Design the insulation between a coil and the steel slot it lies in, for a 320 V servo motor whose winding may reach 155 °C. The slot runs through a 61.6 mm stack and on through a 1.2 mm plastic plate at each end. Measured from the shaft axis and the centreline of a tooth, its flank lies at 2.3 mm, its root at 26.5 mm and the underside of the tooth's tip at 18.8 mm, where the tip ends 3.9 mm from the centreline; the slot is symmetric about a line 15 degrees away, with 0.5 mm corner radii. Wire is wound in from the bore after the liner is fitted, a separate strip then closes the mouth, and resin fills what is left. A year's build takes 120,000.

The liner must cover all steel that the wire can touch, yet take little room from the copper. A 0.25 mm PPSU film stands the winding's heat and keeps its shape once folded hot. It is cut flat on a steel-rule die and folded over a heated form, so its section is constant.

Five folds follow the slot, with 0.5 mm outside radius to match the steel's corners. The lips run under the tooth tips and end 4.25 mm from the tooth's centreline, 0.35 mm past the steel edge. The needle therefore drags wire over film, not over a punched edge, and the closing strip has something to lap.

At 65.6 mm long it stands 2 mm out of the stack at each end. That takes it through the end plate and 0.8 mm beyond, so no joint between plate and stack lies bare to the coil.

The part in build123d (millimetres):

```python
"""Slot liner."""

import math
from build123d import *

SLOTS = 12
SHEET, SHEETS = 0.35, 176
STACK = SHEET * SHEETS
TOOTH_W, TIP_R, ROOT_R, SLOT_GAP, SLOT_CORNER = 4.6, 18.8, 26.5, 2.2, 0.5
HALF_SLOT = math.radians(180 / SLOTS)
LINER_T = 0.25
LINER_LIP = 4.25
LINER_PROUD = 2


def slot_corners(inset=0, lip=None):
    """The corners of the slot beside the tooth on +x, inset from its walls. They start under the tooth's tip, and the slot is symmetric."""
    tip, flank, root = TIP_R + inset, TOOTH_W / 2 + inset, ROOT_R - inset
    mouth = lip or tip * math.tan(HALF_SLOT) - SLOT_GAP / 2 / math.cos(HALF_SLOT)
    side = [(tip, mouth), (tip, flank), (root, flank)]
    cos, sin = math.cos(2 * HALF_SLOT), math.sin(2 * HALF_SLOT)
    return [*side, (root, root * math.tan(HALF_SLOT)), *[(x * cos + y * sin, x * sin - y * cos) for x, y in reversed(side)]]


outer = slot_corners(0, LINER_LIP)
inner = slot_corners(LINER_T, LINER_LIP)

with BuildPart() as film:
    with BuildSketch() as fold:
        Polygon(*outer, *reversed(inner), align=None)
        for corners, radius in ((outer, SLOT_CORNER), (inner, SLOT_CORNER - LINER_T)):
            fillet(fold.vertices().filter_by(lambda v: any(math.dist((v.X, v.Y), c) < 0.01 for c in corners[1:-1])), radius)
    extrude(amount=STACK + 2 * LINER_PROUD, dir=(0, 0, 1))

result = film.part
```
